Cross member under the floor of a ride-on paddy machine. Datum: middle of its length, at the floor's underside; x runs sideways, z up.

- It rests on two frame rails, 40 mm wide, centred at x = ±158, with their tops at z = -40.
- Floor panels and side steps lie on it at z = 0. M6 screws hold them from above at x = ±320, ±660, ±790 and ±930, with no access below.
- The floor's skirt leaves a gap 44 mm wide for it. The steps' outer lips hang down at x = ±1,002.
- A 10 mm fuel hose passes beneath at x = 335, in a push-in clip for a 6.5 mm hole.
- A 900 N person may stand at x = ±1,000.
- One of the two holds a lift cylinder's lugs at x = ±44: 10.7 kN rearward, 54 mm up.
- Mud and water; 200 a year.

The height is settled: 40 mm between rails and floor. A 40 mm square box section fills it and passes the skirt's gap with 2 mm to spare on each side. The person outside sets the wall. From the rail's outer face the lever is 822 mm, so 900 N bends the bearer with 740 N·m. A 3 mm wall then sees about 155 MPa, and no more at the first screw hole. The cylinder's pull, between the rails, asks for no more. S355 stands over twice that and welds well to the rails.

It is sawn to 1,970 mm, which ends 17 mm inside the steps' lips. A 3 mm wall holds only three turns of an M6 thread, so the eight top holes are 9 mm and countersunk for rivet nuts that sit flush under the floor. The clip's hole is drilled from below. One jig places them all, and the piece serves at either position.

CAD program (build123d, mm):

```python
"""Bearer. Its origin is the middle of the section, 20 below the brief's datum."""

import math
from build123d import *

DECK_SCREWS_X = (320, 660)
TREAD_SCREWS_X = (790, 930)
BEARER = (40, 40, 3)
RIVET_NUTS = {6: (9, 12, 6.5), 8: (11, 15, 8)}  # countersunk: hole, length as set, thread
BEARER_HALF = 985
FUEL_X = 335
CLIP_HOLE = 6.5
XY = Plane.XY
YZ = Plane.YZ
CUT = Mode.SUBTRACT
FAR = 3000


def rect(u0, u1, v0, v1, r=0):
    return [(u0, v0, r), (u1, v0, r), (u1, v1, r), (u0, v1, r)]


def path(corners, radii, closed=False):
    """Straights through the corners, joined by arcs of those radii."""
    corners, runs = [Vector(c) for c in corners], []
    for k, (c, r) in enumerate(zip(corners, radii)):
        if r:
            a, b = (corners[k - 1] - c).normalized(), (corners[(k + 1) % len(corners)] - c).normalized()
            half = math.acos(a.dot(b)) / 2
            runs.append([c + a * (r / math.tan(half)), c + (a + b).normalized() * (r / math.sin(half) - r), c + b * (r / math.tan(half))])
        else:
            runs.append([c])
    with BuildLine() as line:
        for run, after in zip(runs, runs[1:] + [runs[0] if closed else None]):
            if len(run) == 3:
                ThreePointArc(*run)
            if after and (after[0] - run[-1]).length > 1e-6:
                Line(run[-1], after[0])
    return line.wire()


def outline(points):
    """A sketch through corners (u, v) or (u, v, radius)."""
    if sum(a[0] * b[1] - a[1] * b[0] for a, b in zip(points, points[1:] + points[:1])) < 0:
        points = points[::-1]
    edge = path([p[:2] for p in points], [p[2] if len(p) > 2 else 0 for p in points], closed=True)
    with BuildSketch() as sketch:
        make_face(edge.edges())
    return sketch.sketch.face()


def pad(plane, shape, start, end, mode=Mode.ADD, draft=0):
    """Extrudes an outline from start to end along the plane's normal; it narrows by the draft."""
    face = plane.offset(start) * (outline(shape) if isinstance(shape, list) else shape)
    if draft and end < start:
        add(extrude(face, start - end, dir=plane.z_dir, taper=draft, mode=Mode.PRIVATE).mirror(plane.offset(start)), mode=mode)
    else:
        extrude(face, end - start, dir=plane.z_dir, taper=draft, mode=mode)


def spin(plane, profile, at=((0, 0),), mode=Mode.ADD):
    """Revolves a profile (radius, height) about the plane's normal, at each point."""
    section = outline(profile)
    for point in at:
        origin = plane.from_local_coords(point)
        revolve(Plane(origin, plane.x_dir, -plane.y_dir) * section, Axis(origin, plane.z_dir), mode=mode)


def boss(plane, d, start, end, at=((0, 0),), mode=Mode.ADD):
    with BuildSketch(plane.offset(start)) as circles:
        with Locations(*[tuple(p) for p in at]):
            Circle(d / 2)
    extrude(circles.sketch, end - start, dir=plane.z_dir, mode=mode)


def bore(plane, d, at=((0, 0),), start=-FAR, end=FAR):
    boss(plane, d, start, end, at, CUT)


def rivet_holes(plane, d, at=((0, 0),)):
    """Countersunk holes for rivet nuts, through the wall that lies below the plane."""
    r = RIVET_NUTS[d][0] / 2
    spin(plane, [(0, 0), (r + 1, 0), (r, -1), (r, -8), (0, -8)], at, CUT)


def box_tube(plane, section, start, end):
    w, h, wall = section
    pad(plane, rect(-w / 2, w / 2, -h / 2, h / 2, 1.5 * wall), start, end)
    pad(plane, rect(wall - w / 2, w / 2 - wall, wall - h / 2, h / 2 - wall, 0.5 * wall), start, end, CUT)


def each_side(places):
    return [s * x for s in (-1, 1) for x in places]


def facing(origin, normal, x_dir=None):
    return Plane(origin, x_dir or ((0, 1, 0) if normal[0] else (1, 0, 0)), normal)


section = BEARER
start = -BEARER_HALF
end = BEARER_HALF
nuts = [(6, each_side(DECK_SCREWS_X + TREAD_SCREWS_X))]
nuts_below = ()
clips = [FUEL_X]

with BuildPart() as tube:
    box_tube(YZ, section, start, end)
    for d, places in nuts:
        rivet_holes(XY.offset(section[1] / 2), d, [(x, 0) for x in places])
    for d, places in nuts_below:
        rivet_holes(facing((0, 0, -section[1] / 2), (0, 0, -1)), d, [(x, 0) for x in places])
    if clips:
        bore(XY, CLIP_HOLE, [(x, 0) for x in clips], end=0)

result = tube.part
```
